Small bellows are covered in leather only 0.1 mm thick, folded into pleats, and air at about 1 kPa would balloon the flat parts of the folds. Each of these flats is a long taper, 4.2 mm wide at one end and 7.4 mm at the other, with a crease along both long sides and other folds crossing at its ends. The fold at the wide end runs aslant, so the flat is 42.4 mm long at the pleat's inner crease and about 48 mm at the outer one. The pleats open and close up to six times a second and must stay limp at the creases. Whatever stiffens a flat goes on the leather's outer face. An instrument has 12 such flats, so 1,800 pieces a year.

A stiffener has to keep one flat from bulging without adding weight or drag to a fold that moves six times a second. Card 0.2 mm thick does that: the widest span is about 7 mm and the pressure is tiny. It also takes the same glue as the leather.

It is a plain taper, 38.4 mm long, 3.1 mm wide at one end and 5.9 mm at the other. That leaves about 0.65 mm of bare leather beside each long crease, which is the hinge. Card right up to the crease would stiffen the fold. At each end it stops about 2 mm short of the nearest point of the crossing fold. Its wide end is cut square although the fold there runs aslant, so a corner of leather stays bare for about 7 mm along the outer crease, and can puff out a little. To cover it, the wide end must be cut aslant too, parallel to the fold, which makes the card about 4.4 mm longer on its outer side. One pattern would still do, turned over for half of the flats.

The shape is symmetrical about its length, so one pattern serves all 12 flats and either face can be glued. It is cut flat by laser, many to a sheet, with no die.

CAD program (build123d, mm):

```python
"""Side stiffener."""

import math
from build123d import *

WEDGE = 6
ROOT_GAP = 6
BOARD_L = 48
CARD_T = 0.2
SIDE_CARD_IN = 0.65
ROOT = ROOT_GAP / 2 / math.sin(math.radians(WEDGE / 2))  # from the line where a chamber's faces would meet


def path(points, close=False):
    """A line through (x, y), or (x, y, radius) where the corner is rounded."""
    spots, count, stops = [Vector(p[0], p[1]) for p in points], len(points), []
    for k, point in enumerate(points):
        here = spots[k]
        if len(point) < 3:
            stops.append((here,))
            continue
        back, on = (spots[k - 1] - here).normalized(), (spots[(k + 1) % count] - here).normalized()
        half = math.acos(back.dot(on)) / 2
        reach, sag = point[2] / math.tan(half), point[2] / math.sin(half) - point[2]
        stops.append((here + back * reach, here + (back + on).normalized() * sag, here + on * reach))
    edges = []
    for k, stop in enumerate(stops):
        if len(stop) == 3:
            edges.append(Edge.make_three_point_arc(*stop))
        if (close or k < count - 1) and (stops[(k + 1) % count][0] - stop[-1]).length > 1e-6:
            edges.append(Edge.make_line(stop[-1], stops[(k + 1) % count][0]))
    return Wire(edges)


def outline(points, plane=Plane.XY):
    """The face inside such a line, looking the way of the plane."""
    face = Face(path(points, close=True))
    return plane * (face if face.normal_at().Z > 0 else -face)


HALF_WEDGE = math.radians(WEDGE / 2)
SKIN_ROOT, SKIN_TIP = ROOT * math.cos(HALF_WEDGE), (ROOT + BOARD_L) * math.cos(HALF_WEDGE)  # along the chamber's middle
TIP_REACH = SKIN_TIP * math.tan(HALF_WEDGE)
corners = [(y, y * math.tan(HALF_WEDGE) / math.sqrt(2) - SIDE_CARD_IN) for y in (SKIN_ROOT + 2, SKIN_TIP - TIP_REACH - 2)]

with BuildPart() as card:
    extrude(outline([*corners, *[(x, -y) for x, y in corners[::-1]]]), amount=CARD_T)

result = card.part
```
